A slewing ring carries a vehicle's steered wheels and hangs under a welded frame plate. That plate is 9.5 mm thick, pulled out of flat by welding, and too big to machine. Design the piece between them.

Datum: the ring's upper face, on its axis. The fixed inner ring has a 160 mm bore and eight M10 clearance holes on a 184 mm circle. The frame plate has matching tapped holes. From 227 mm diameter outward everything turns, and screw heads there stand up to 6.9 mm above the datum. A stop peg rises through the middle and sweeps a 146.1 mm circle.

The joint carries 5.5 kN downward and a tilting moment of 4.3 kN m. Water and mud reach it. One piece.

The ring needs a flat seat and a centre, and the frame plate offers neither. So I turn both on one piece of S355 hollow bar, in one holding, and bed its upper face on the plate in epoxy grout. The grout fills the unevenness; the screws then clamp the stack.

- The pilot is 159.94 mm across and 4 mm deep, 0.06 mm under the ring's bore.
- The disc is 216 mm across, which keeps it 5.5 mm inside the turning parts.
- It is 13 mm thick. That leaves 6 mm between the turning screw heads and the frame plate.
- The 150 mm bore clears the peg's sweep by just under 2 mm all round.

Eight 11 mm holes on 184 mm pass the ring's own screws. The tilting moment puts 4 × 4.3 / (8 × 0.184) = 11.7 kN on the worst one, well within an M10 screw of class 8.8.

The model, in CadQuery:

```python
"""Ring boss. The flat seat and the pilot of the slewing ring; it is bedded on the welded nose plate in epoxy grout."""

import cadquery as cq

CLEAR = {3: 3.4, 4: 4.5, 5: 5.5, 6: 6.6, 8: 9, 10: 11, 12: 13.5}

BOSS_D, BOSS_BORE, BOSS_T, BOSS_PILOT = 216, 150, 13, 4
SLEW_BORE = 160

pilot = (
    cq.Workplane("XY")
    .circle(SLEW_BORE / 2 - 0.03)
    .extrude(-BOSS_PILOT)
    .faces("<Z")
    .chamfer(0.5)
)

result = (
    cq.Workplane("XY")
    .circle(BOSS_D / 2)
    .extrude(BOSS_T)
    .edges("%CIRCLE")
    .chamfer(0.5)
    .union(pilot)
    .faces(">Z")
    .workplane(origin=(0, 0, 0))
    .hole(BOSS_BORE)
    .edges(cq.selectors.RadiusNthSelector(0))
    .chamfer(0.5)
    .faces(">Z")
    .workplane(origin=(0, 0, 0))
    .polarArray(184 / 2, 22.5, 360, 8)
    .hole(CLEAR[10], BOSS_T)
)
```
